A camera looks up through the middle of a robot's turntable. It sits at the foot of a tube, and this part hangs the tube from the lifting frame below the turning deck. 300 a year.

Positions are from the turntable's axis, y rearward.
- The frame's flat top has a 250 mm bore. Two M4 threads lie at y ±136.
- A slewing ring with a 300 mm bore stands round the part.
- The tube is 121 mm outside, is welded in on the axis, and weighs well under 1 kg with its camera.
- Higher up, the tube passes through a turning ring of 126 mm bore and must not touch it.
- An M8 proximity switch stands upright at y 84, held by two nuts. It finds the deck's home position.
- Indoor use; the part rides up and down with the frame.

Centring matters most: the tube has only 2.5 mm to the turning ring. The tray is therefore one flat piece, with the tube's hole and both screw holes cut in the same laser pass. The 4.5 mm screw holes let it shift by 0.25 mm, a tenth of that gap.

The load is under 10 N, so 3 mm aluminium 5052 is ample, and it welds to the tube. The tube's hole is 121.2 mm, a slip fit for welding.

The outline is a 292 mm disc, 4 mm clear of the slewing ring all round. It rests on 21 mm of the frame at each end. Between the screws only a strip is needed, so the sides are cut off at 144 mm. That leaves 11 mm beside the tube's hole. An 8.5 mm hole takes the switch, whose nuts set its height.

The model, in CadQuery:

```python
"""Camera tray."""

import cadquery as cq

TAB_PLAY = 0.2
TRAY_T = 3
TRAY_W = 144
TRAY_D = 292
TRAY_SCREW_Y = 136
WELL_D = 121
HOME_Y = 84
CLEAR = {3: 3.4, 4: 4.5, 5: 5.5, 6: 6.6, 8: 9, 10: 11}

TRAY_SCREWS = [(0, -TRAY_SCREW_Y), (0, TRAY_SCREW_Y)]

tray = (
    cq.Workplane("XY")
    .circle(TRAY_D / 2)
    .extrude(TRAY_T)
    .intersect(cq.Workplane("XY").rect(TRAY_W, TRAY_D).extrude(TRAY_T))
)
tray = (
    tray.cut(cq.Workplane("XY").pushPoints(TRAY_SCREWS).circle(CLEAR[4] / 2).extrude(TRAY_T))
    .cut(cq.Workplane("XY").center(0, HOME_Y).circle(8.5 / 2).extrude(TRAY_T))
    .cut(cq.Workplane("XY").circle((WELL_D + TAB_PLAY) / 2).extrude(TRAY_T))
)

result = tray
```
